A ladle carrier hangs on an upright spindle and turns about it. A slotted nut with a tab washer holds the bearings from below, but the washer cannot lie directly under the lowest bearing. Design what goes between. Datum: the bearing's underside, measured downward.

- Spindle: 60 mm in diameter down to 0, then a thread relief of 52 mm for 3.15 mm, then M55 × 2.
- Bearing: the inner ring is 60 mm in the bore and about 71 mm outside; the outer ring turns.
- Tab washer: 55 mm bore, 67 mm across its flat part. It must be centred on the full thread.
- Load: the hanging carrier and ladle, 296 kg.
- Room: 10 mm of height.
- 50 a year.

If the tab washer lay against the bearing, it would sit over the thread relief with nothing to centre it. A plain ring moves it down past the relief.

At 6 mm high the ring spans the 3.15 mm relief and puts the washer almost 3 mm onto the full thread. Its bore is 55.2 mm, so it slips over the M55 thread and bears on the end of the 60 mm seat as well as on the bearing.

The outside is 70 mm: wide enough to carry the inner ring, yet clear of the outer ring that turns. The hanging 2.9 kN passes through some 800 mm² against the inner ring, under 4 MPa.

I turn it from C45 tube, which stands up to the nut's tightening. Both faces are flat, with 0.5 mm chamfers, so it can go in either way up.

The part in CadQuery (millimetres):

```python
"""Nut ring."""

import cadquery as cq

SWIVEL_THREAD = 55
NUT_RING_D, NUT_RING_H = 70, 6  # spans the thread relief, so that the tab washer lies on the full diameter


def make_ring(outside, inside, high, edge):
    return (
        cq.Workplane("XY")
        .circle(outside / 2)
        .circle(inside / 2)
        .extrude(high)
        .faces("<Z or >Z")
        .edges()
        .chamfer(edge)
    )


result = make_ring(NUT_RING_D, SWIVEL_THREAD + 0.2, NUT_RING_H, 0.5)
```
